- Job: one sheet of the outer ring of a servo motor's stator. It closes the magnetic path behind twelve wound teeth. The stack is 51 mm long.
- Datum: the motor's axis.
- Outside: an aluminium frame bored 56 H6, heated and shrunk on. The fit must stay tight at 112 °C.
- Inside: twelve teeth, one every 30°, 4 mm wide, with flat ends 25.8 mm from the axis.
- On each tooth sits an insulated coil with a flat outer face 25.13 mm from the axis, reaching 6.7 mm to each side of the tooth's middle.
- The finished ring slides on along the axis, over coil-former ears as wide and as high as the teeth.
- Flux alternates at 200 Hz. Peak torque is 3.8 N·m.
- 306,000 sheets a year.

At 306,000 a year the sheet is stamped, from 0.5 mm M400-50A, thin enough for 200 Hz. The strip carries bonding varnish, so the stack bakes solid.

The bore is a twelve-sided polygon, 25.2 mm to each flat. A round bore would have to clear the coils' corners at about 26 mm and leave 2 mm of iron all round. The flats keep about 2.8 mm beside each tooth and 1.95 mm at the corners. There the yoke carries up to 0.58 of a tooth's flux, so it runs about a fifth denser than the 4 mm tooth, which I accept.

A notch 4.1 mm wide, to 25.85 mm, takes each tooth's end and lets the ears pass.

The outside is 56.08 mm and may grow by 0.08 as the die wears. That gives 0.06 to 0.16 mm of shrink. Aluminium outgrows steel by 56 × 92 × 11.4×10⁻⁶ = 0.059 mm at 112 °C, so the loosest pair only just stays tight.

The model, in build123d:

```python
"""Yoke lamination."""

from build123d import *

STATOR_D = 56
SHRINK = 0.08
SHEET = 0.5
TEETH = 12
TOOTH_W = 4
YOKE_FLAT = 25.2
TOOTH_NOTCH = 0.6
NOTCH_PLAY = 0.1
TOOTH_START = 180 / TEETH
TOOTH_TIP = YOKE_FLAT + TOOTH_NOTCH

with BuildPart() as yoke:
    with BuildSketch():
        Circle((STATOR_D + SHRINK) / 2)
        RegularPolygon(YOKE_FLAT, TEETH, major_radius=False, rotation=TOOTH_START, mode=Mode.SUBTRACT)
        with PolarLocations(0, TEETH):
            Rectangle(TOOTH_TIP + NOTCH_PLAY / 2, TOOTH_W + NOTCH_PLAY, align=(Align.MIN, Align.CENTER), mode=Mode.SUBTRACT)
    extrude(amount=SHEET)

result = yoke.part
```
